Users tighten this grip by hand, up to 3 N·m, to lock the tilt of a stage light. It turns an M8 x 30 hexagon bolt, whose head is 13 mm across flats and 5.3 mm high, and it presses on the outer face of a steel strap 22 mm wide with an 8.5 mm hole. Measured inwards from that face along the bolt's axis, the thread of the fixed nut runs from 13.9 to 21.9 mm, and all of it should be engaged. The grip may stand up to 25 mm proud of the strap, so that the light still fits its box. Half a turn must free the joint, indoors and with dry or sweaty hands. Each light has two, which makes 40,000 a year.

Glass-filled nylon, PA6-GF30, is moulded over the bolt's head, so the hexagon carries the torque and the grip cannot turn on the bolt. The hub puts 6.5 mm of nylon under the head. That leaves 23.5 mm of bolt beyond the strap's face, 1.6 mm past the end of the nut's thread.

Four lobes, 49 mm across, bring 3 N·m down to a pair of forces of about 61 N. They start 6.5 mm off the strap, which leaves room for fingertips. The hub is 19 mm across at its face, enough to cover the strap's hole and to leave about 2 mm of nylon round the hexagon's corners.

Solid lobes would sink and cool slowly, so they are cored from behind to side walls of about 2.2 mm. The sides taper for the mould, and the top is slightly crowned with a shallow dimple.

The part in CadQuery (millimetres):

```python
"""Knob. Moulded over the head of its bolt; the hub's face is z = 0."""

import math

import cadquery as cq

KNOB_D, KNOB_WAIST, KNOB_SCALLOP, KNOB_H, KNOB_WALL, HUB_D, HUB_H, BOLT_L = 49, 13, 17.5, 16, 2.2, 19, 6.5, 30
KNOB_CROWN_R, DIMPLE_R, DIMPLE_DEPTH = 250, 30, 0.8


def lobes(inset, z):
    star = (
        cq.Sketch()
        .circle(KNOB_D / 2 - inset)
        .parray(KNOB_WAIST + KNOB_SCALLOP, 45, 360, 4)
        .circle(KNOB_SCALLOP + inset, mode="s")
        .reset()
        .clean()
        .vertices()
        .fillet(3.2 - inset)
        .reset()
    )
    return star.moved(cq.Location(cq.Vector(0, 0, z)))


def hexagon(flats, height):
    return cq.Workplane("XY").polygon(6, flats / math.cos(math.pi / 6)).extrude(height)


def make_knob_bolt():
    shank = cq.Workplane("XY").circle(4).extrude(-BOLT_L)
    return hexagon(13, 5.3).union(shank)


crown = cq.Workplane("XZ", origin=(0, 0, KNOB_H - KNOB_CROWN_R)).sphere(KNOB_CROWN_R)
dimple = cq.Workplane("XZ", origin=(0, 0, KNOB_H - DIMPLE_DEPTH + DIMPLE_R)).sphere(DIMPLE_R)

# cored from behind
core = (
    cq.Workplane("XY")
    .placeSketch(lobes(KNOB_WALL, HUB_H), lobes(KNOB_WALL + 0.15, KNOB_H - 3.5))
    .loft()
)
hub = cq.Workplane(obj=cq.Solid.makeCone(HUB_D / 2, HUB_D / 2 + 0.4, KNOB_H - 2))

knob = (
    cq.Workplane("XY")
    .placeSketch(lobes(0, HUB_H), lobes(0.3, KNOB_H + 1))
    .loft()
    .intersect(crown)
    .faces(">Z")
    .edges()
    .fillet(2)
    .cut(dimple)
    .cut(core)
    .union(hub)
    .cut(make_knob_bolt().translate((0, 0, HUB_H)))
)

result = knob
```
